On the roof of our coater a small gearmotor hangs over a shaft coupling, carried from one side by an aluminium leg. Please design the piece that joins motor and leg.

Origin: the output shaft's axis; x points to the leg.
- Gearbox: 48 mm in diameter, centred at x 12. Its underside has four M4 threads, 7 mm deep, on a 38 mm circle about that centre, at 45° to x, and a spigot 12 mm across and 2.5 mm long round the shaft.
- Leg: its flat top runs from x 31 to 44 and is 46 mm wide, with two M4 threads at x 37.5, 16.5 mm either side. We'll cut the leg's height to suit your thickness.
- Coupling: 20 mm in diameter, turning 6 mm below the leg's top.

The motor weighs 0.47 kg and gives 3.5 N m at most. The place is dry, in plain sight and at room temperature. One per machine, 30 a year.

Load is no problem here; the screws set the sizes. The motor's torque reaches the leg through two screws 33 mm apart, 3,500 / 33 = 106 N each, and its weight hangs only 19 mm from the leg's edge.

The plate is 5 mm 6061 aluminium, laser-cut, then drilled and countersunk in a jig, and anodised because it is in view. At 5 mm, an M4 × 10 from below reaches 5 mm into the motor's 7 mm threads. Its button head, 2.2 mm high, stays 3.8 mm above the coupling.

The two screws into the leg go in from above. They are countersunk, with their heads 0.2 mm under the face, and sit 1.9 mm clear of the gearbox.

The outline is as wide as the leg, 46 mm, and ends flush with its back. The nose has a 23 mm radius about the gearbox's centre. It stays 1 mm inside the gearbox's outline and leaves 1.75 mm outside the motor's screw holes. A 12.2 mm hole locates the spigot.

CAD program (build123d, mm):

```python
"""Motor plate. Its round nose lies just inside the gearbox's outline."""

import math
from build123d import *

CLEAR = {3: 3.4, 4: 4.5, 5: 5.5, 6: 6.6, 8: 9, 10: 11}
M4_SINK = 9.4  # the head lies 0.2 under the face
MOTOR_OFFSET = 12
MOTOR_PCD = 38
MOTOR_SPIGOT = 12
MOTOR_PLATE_T = 5
MOTOR_PLATE_SCREWS = ((37.5, -16.5), (37.5, 16.5))
STAND_X = (31, 44)
STAND_W = 46
X = Vector(1, 0, 0)
Z = Vector(0, 0, 1)
O = (0, 0, 0)
ADD, CUT = Mode.ADD, Mode.SUBTRACT


def face_plane(point, way):
    """The plane through point that looks along way; its y is up where it can be."""
    way = Vector(way)
    return Plane(point, x_dir=X if abs(way.Z) > 0.999 else Z.cross(way), z_dir=way)


def facing(point, way, turn=0):
    return face_plane(point, way).location * Rot(Z=turn)


def span(size, middle=0):
    return middle - size / 2, middle + size / 2


def shifted(points, x, y):
    return [(u + x, v + y) for u, v in points]


def polar(r, degrees):
    return r * math.cos(math.radians(degrees)), r * math.sin(math.radians(degrees))


def circle(d, n, start=0):
    return [polar(d / 2, start + 360 * k / n) for k in range(n)]


def pegs(d, points, a, b, plane=Plane.XY, mode=ADD):
    """Cylinders at points of the plane, from a to b along its normal."""
    with Locations(*[plane.location * Pos(u, v, (a + b) / 2) for u, v in points]):
        Cylinder(d / 2, abs(b - a), mode=mode)


def holes(d, points, a, b, plane=Plane.XY):
    pegs(d, points, a, b, plane, CUT)


def bent_line(points, radii, closed=False):
    """Straights through the points, each corner rounded to its radius."""
    points, knots = [Vector(*p) for p in points], []
    for k, (p, r) in enumerate(zip(points, radii)):
        if not r:
            knots.append((p, None, p))
            continue
        back, on = (points[k - 1] - p).normalized(), (points[(k + 1) % len(points)] - p).normalized()
        half = math.radians(back.get_angle(on)) / 2
        knots.append((p + back * (r / math.tan(half)), p + (back + on).normalized() * (r / math.sin(half) - r), p + on * (r / math.tan(half))))
    with BuildLine() as line:
        for k, (first, middle, last) in enumerate(knots):
            if middle is not None:
                ThreePointArc(first, middle, last)
            following = knots[(k + 1) % len(knots)][0]
            if (closed or k + 1 < len(knots)) and (following - last).length > 1e-6:
                Line(last, following)
    return line.wire()


def outline(points):
    """A face from corners (u, v) or (u, v, radius)."""
    return Face(bent_line([p[:2] for p in points], [p[2] if len(p) > 2 else 0 for p in points], closed=True))


def prism(points, a, b, plane=Plane.XY, mode=ADD):
    extrude(plane.offset(a) * outline(points), b - a, dir=plane.z_dir, mode=mode)


def turned(profile, start=O, way=Z, mode=ADD):
    """Revolves corners (radius, height) about way."""
    revolve(facing(start, way) * (Plane.XZ * outline(profile)), Axis(start, way), mode=mode)


MOTOR_SCREWS = shifted(circle(MOTOR_PCD, 4, 45), MOTOR_OFFSET, 0)
MOTOR_PLATE_OUTLINE = [(MOTOR_OFFSET - STAND_W / 2, y, STAND_W / 2) for y in span(-STAND_W)] + [(STAND_X[1], y) for y in span(STAND_W)]

with BuildPart() as p:
    prism(MOTOR_PLATE_OUTLINE, 0, MOTOR_PLATE_T)
    holes(MOTOR_SPIGOT + 0.2, [(0, 0)], 0, MOTOR_PLATE_T)
    holes(CLEAR[4], [*MOTOR_SCREWS, *MOTOR_PLATE_SCREWS], 0, MOTOR_PLATE_T)
    for at in MOTOR_PLATE_SCREWS:  # countersunk for ISO 10642
        turned([(0, 0), (M4_SINK / 2, 0), (0, -M4_SINK / 2)], (*at, MOTOR_PLATE_T), mode=CUT)

result = p.part
```
